A floor-standing battery tower rests on a low base ring. This part forms the ring's front, sides and rear corners. Datum: middle of the footprint, z = 0 at the lower edge.

- Continue the tower's outline: 610 × 240 mm outside, both front corners cut off by 36 mm at 45°, rear corners of 10 mm radius.
- Height: 60 mm.
- A flat back panel, 560 × 60 mm, closes the middle of the rear face and is welded in.
- A top frame is welded inside, flush with the upper edge. Two foot channels, centred at x = ±270 mm, are welded inside at the lower edge. All three are cut to fit.
- Carry 3.4 kN, spread evenly round the top frame, to the channels.
- Hands meet both lower edges and the upper outer edge.
- Garage or sheltered outside wall; the front is in full view.
- 10,000 a year.

The load decides the sheet. Round a rim of about 1.65 m, 3.4 kN is 2.1 N/mm. The front wall spans 540 mm between the channels, so it sees 2.1 × 540² / 8 = 77,000 N·mm. A wall 60 mm high and 1.5 mm thick has a section modulus of 900 mm³, which gives 85 N/mm² even without help from the top frame. DC01 steel takes that.

I make the part from one laser-cut strip with six bends, so the front and sides show no joint. The strip wraps round the rear corners and runs 25 mm along the back. The two welds to the back panel therefore lie on flat metal, out of sight.

The four front bends have a 1.5 mm inside radius, equal to the sheet. The edges that hands meet are ground to 0.3 mm × 45° before coating; the upper inner edge stays square for the frame's weld. Powder coating follows welding, so it also covers the seams.

The part in OpenSCAD (millimetres):

```openscad
// Plinth skin.

$fn = 96;

WIDTH = 610;
DEPTH = 240;
BEVEL = 36;
PLINTH_H = 60;
WALL = 1.5;
EDGE_BREAK = 0.3; // ground at 45 degrees on the housings' cut edges that a hand meets
BACK_R = 10;      // the skin wraps round the rear corners
RETURN = 25;
FRONT_R = 2 * WALL;
eps = 0.01;

// The tower's outline from above, anticlockwise from the rear left corner.
function plan_corners(inset = 0) =
    let (x = WIDTH / 2 - inset, y = DEPTH / 2 - inset, bevel = BEVEL - inset * (2 - sqrt(2)))
    [[-x, y], [-x, bevel - y], [bevel - x, -y], [x - bevel, -y], [x, bevel - y], [x, y]];

// The rounded outline from z0 to z1, its inset going from inset0 to inset1.
module plan(z0, z1, inset0, inset1) {
    hull()
        for (i = [0:5]) {
            r = i == 0 || i == 5 ? BACK_R : FRONT_R;
            translate(concat(plan_corners(r)[i], z0))
                cylinder(h = z1 - z0, r1 = r - inset0, r2 = r - inset1);
        }
}

module skin() {
    ends = WIDTH / 2 - RETURN;
    difference() {
        // outside, with both rims broken
        hull() {
            plan(0, EDGE_BREAK, EDGE_BREAK, 0);
            plan(PLINTH_H - EDGE_BREAK, PLINTH_H, 0, EDGE_BREAK);
        }

        // inside, with the bottom rim broken
        plan(-eps, PLINTH_H + eps, WALL, WALL);
        plan(-eps, EDGE_BREAK + eps, WALL - EDGE_BREAK - eps, WALL + eps);

        // open back between the returns
        translate([-ends, DEPTH / 2 - 2 * WALL, -1])
            cube([2 * ends, 3 * WALL, PLINTH_H + 2]);
    }
}

skin();
```
